Please design the anticlockwise propeller (seen from the intake) for a toy quadcopter of 80 g. Each craft carries two, so we need 100,000 a year.

Take the motor's upper face as z = 0.
- The shaft is 1.0 mm in diameter and ends at z = 5. There is no flat or thread.
- Two catches that hold the motor rise to z = 1.3, between radii of 3.8 and 5.3 mm.
- Spokes lie below the blades. Their tops climb from z = -0.6 at 5.3 mm radius to z = 2 at the ring.
- The tightest ring is 43.6 mm inside with its rim at z = 6.6, and the tips must stay below that rim.

The motor gives 1.6 mN m at 30,000 rpm. We want about 35 gf from it. Owners will replace propellers at home after a crash, and blades will touch carpet and water.

At 30,000 rpm the blade has to be light, and in a crash it has to bend. PP does both, and moulds in one piece with the hub.

The diameter is 42 mm, which leaves 0.8 mm to the tightest ring. Four blades, 0.7 mm thick, twist from about 29° at 6 mm radius to 17° near the tip. They don't overlap in plan, so the mould opens along the axis. Under each blade, though, the lower half of the mould shapes the hub's wall. A wall that narrowed upward there, as it does above the blades, would undercut that half by up to 0.11 mm. So the hub has a pad under each blade, whose wall widens upward by 0.5° from the rim. A blade of about 0.08 g pulls with 9 N at full speed, and over a root of about 5 mm² that is under 2 MPa. The 35 gf is still to be tested.

The hub's rim stands at z = 1.6, 0.3 mm over the catches. The bore is 0.96 mm on a 1.0 mm shaft and 3.4 mm deep, down to the shaft's end. It is held between 0.92 and 0.98 mm, so the widest still grips. The 9.4 mm hub is cored out around a 2.8 mm boss to save mass and avoid a thick lump.

The model, in build123d:

```python
"""Propeller CCW. Here z = 0 is the rim of the hub, which stands 1.6 mm above the motor's upper face."""

from math import hypot
from build123d import *

SHAFT_L = 5
HUB_D, HUB_H, HUB_DOME, HUB_LIFT = 9.4, 6.5, 1.1, 1.6
HUB_WALL, HUB_BOSS, HUB_BORE = 0.8, 2.8, 0.96
PROP_R, BLADE_COUNT, BLADE_T, BLADE_CAMBER = 21, 4, 0.7, 0.06
BLADE_ROWS = [(3.2, (2.6, 5.2), (-2.2, 0.6)), (6, (4.8, 5.2), (-3.2, 0.7)), (10, (5.2, 5), (-3.7, 1)),
              (15, (3.6, 4.6), (-3.9, 1.7)), (21.5, (0.3, 4), (-4.4, 2.6))]


def turned(points):
    """A solid of revolution about z, from its (r, z) outline."""
    with BuildPart() as solid:
        with BuildSketch(Plane.XZ):
            Polygon(*points, align=None)
        revolve(axis=Axis.Z)
    return solid.part


def blade_line(row, hand, lift):
    """Leading edge, crown and trailing edge of a blade's section: lift 1 is its back, -1 its face, 0 its middle."""
    (y0, z0), (y1, z1) = row[1:]
    half = lift * BLADE_T / 2 * hypot(1, (z0 - z1) / (y0 - y1))
    crown = (z0 + z1) / 2 + BLADE_CAMBER * (y0 - y1)
    return [(hand * y0, z0 + 0.8 * half), (hand * (y0 + y1) / 2, crown + half), (hand * y1, z1 + 0.8 * half)]


hand = 1

with BuildPart() as blade:
    for row in BLADE_ROWS:
        back, face = blade_line(row, hand, 1), blade_line(row, hand, -1)
        with BuildSketch(Plane.YZ.offset(row[0])):
            with BuildLine():
                ThreePointArc(*back)
                Line(back[2], face[2])
                ThreePointArc(*face[::-1])
                Line(face[0], back[0])
            make_face()
    loft()
    Cylinder(PROP_R, 30, mode=Mode.INTERSECT)
r, edge = HUB_D / 2, (HUB_D / 2 - 0.15, HUB_H)
# Under each blade the lower half of the mould shapes the hub's wall, so a pad there widens upward by 0.5 deg.
# Its top lies within the blade; its sides stand just beyond the blade's edges and lean in, to free the upper half
with BuildPart() as pad:
    with BuildSketch(Plane.YZ.offset(2.9)):
        Polygon(*[(hand * y, z) for y, z in ((3.55, -1), (3.2, 5.45), (-2.7, 0.6), (-2.8, -1))], align=None)
    extrude(amount=2)
    add(turned([(0, 0), (r, 0), (r + 0.057, HUB_H), (0, HUB_H)]), mode=Mode.INTERSECT)
with BuildPart() as prop:
    with BuildSketch(Plane.XZ) as section:
        with BuildLine():
            Polyline((0, HUB_H + HUB_DOME), (0, 0), (r, 0), edge)
            TangentArc((0, HUB_H + HUB_DOME), edge, tangent=(1, 0))
        make_face()
        fillet(section.vertices().sort_by_distance((*edge, 0))[0], 1)
    revolve(axis=Axis.Z)
    with PolarLocations(0, BLADE_COUNT):
        add(pad.part)
        add(blade.part)
    # the hub is cored out round a boss, whose bore grips the motor's 1 mm shaft down to its end
    add(turned([(HUB_BOSS / 2, 0), (r - HUB_WALL, 0), (r - HUB_WALL - 0.15, HUB_H - 0.6), (HUB_BOSS / 2 + 0.1, HUB_H)]), mode=Mode.SUBTRACT)
    depth = SHAFT_L - HUB_LIFT
    add(turned([(0, 0), (HUB_BORE / 2 + 0.3, 0), (HUB_BORE / 2, 0.3), (HUB_BORE / 2, depth), (0, depth)]), mode=Mode.SUBTRACT)

result = prop.part
```
